This is the lowest and longest of five bars in a toddler's xylophone. Dimensions are from its centre.

- Soft supports touch it from below, 26 mm to each side.
- Upright 3 mm steel pins pass through it 31.9 mm to each side. Their 11 mm heads leave 4.7 mm above the supports, and the bar must lie loose under them.
- The neighbouring bar begins 12 mm from the centre line.
- The next note, a whole tone higher, comes from a bar 88 mm long. All five share one cross-section, which you choose here.
- It must ring clearly under a wooden mallet and stay captive when one end is pulled with 90 N.
- Edges and corners must be safe for small hands.
- 20,000 a year.

With a shared section, pitch goes with the inverse square of length. A whole tone is a ratio of 1.122, so the bar is 88 × √1.122 = 93 mm long. Its nodes, 22.4% from each end, then fall 25.7 mm from the centre, within a millimetre of the supports. The supports therefore take little from the note.

I use 1 mm steel strip, arched to an inner radius of 12.5 mm. The arch makes it more than ten times as stiff lengthwise as the same strip laid flat, which raises the pitch without thick metal. It stands 4.1 mm high, so 0.6 mm stays free under the heads, and it is 17.7 mm wide.

The 3.8 mm holes clear the pins but not their heads. They leave 7.4 mm of steel on each side, measured along the arch. The bar is blanked with 2 mm corners, then arched, pierced, tumbled and painted. Blanking and piercing leave its long edges, ends and hole rims square and burred, which paint won't make safe for small hands. The drawing therefore calls for tumbling before paint, until no burr is left and these edges are rounded to about 0.3 mm; the model shows them square. The rounding lowers the bar by about 0.1 mm, which only adds to its play under the heads. All five bars are tumbled alike, so that they keep one cross-section.

The model, in FreeCAD:

```python
"""Tone bar C. An arched strip that rests on its two long edges at z = 0."""

from math import cos, radians, sin, tan
import FreeCAD as App
import Part
from FreeCAD import Vector

RAIL_SPREAD = 29
RAIL_SPLAY = 4
BAR_PITCH, BAR_LENGTHS, BAR_W, BAR_CORNER, BAR_T, BAR_R, BAR_ARC = 21, (93, 88, 83, 80.5, 76), 18, 2, 1, 12.5, 82  # the arch sets the pitch
BAR_H = BAR_R + BAR_T - BAR_R * cos(radians(BAR_ARC / 2))
BAR_V = [(k - 2) * BAR_PITCH for k in range(len(BAR_LENGTHS))]
BAR_PIN_U = [RAIL_SPREAD - v * tan(radians(RAIL_SPLAY)) for v in BAR_V]
BAR_HOLE = 3.8
k = 0

# half width and height of the arch's ends, from the arc's centre, per mm of radius
s, c = sin(radians(BAR_ARC / 2)), cos(radians(BAR_ARC / 2))
inner, outer = BAR_R, BAR_R + BAR_T

blank = Part.makeBox(BAR_LENGTHS[k], BAR_W, 2 * BAR_W, Vector(-BAR_LENGTHS[k] / 2, -BAR_W / 2, -BAR_W))
upright = [e for e in blank.Edges if abs(e.tangentAt(e.FirstParameter).z) > 0.9]
blank = blank.makeFillet(BAR_CORNER, upright)

inner_right, inner_left = Vector(0, inner * s, inner * c), Vector(0, -inner * s, inner * c)
outer_right, outer_left = Vector(0, outer * s, outer * c), Vector(0, -outer * s, outer * c)
profile = Part.Wire([
    Part.Arc(inner_right, Vector(0, 0, inner), inner_left).toShape(),
    Part.LineSegment(inner_left, outer_left).toShape(),
    Part.Arc(outer_left, Vector(0, 0, outer), outer_right).toShape(),
    Part.LineSegment(outer_right, inner_right).toShape(),
])
arch = Part.Face(profile).extrude(Vector(BAR_LENGTHS[k], 0, 0))
arch.translate(Vector(-BAR_LENGTHS[k] / 2, 0, BAR_H - BAR_T - BAR_R))

holes = [Part.makeCylinder(BAR_HOLE / 2, BAR_W, Vector(u, 0, 0)) for u in (-BAR_PIN_U[k], BAR_PIN_U[k])]
bar = arch.common(blank).cut(holes)

# drawn with square edges; tumbling before paint rounds them and the hole rims to about 0.3 mm
result = bar
Part.show(result)
```
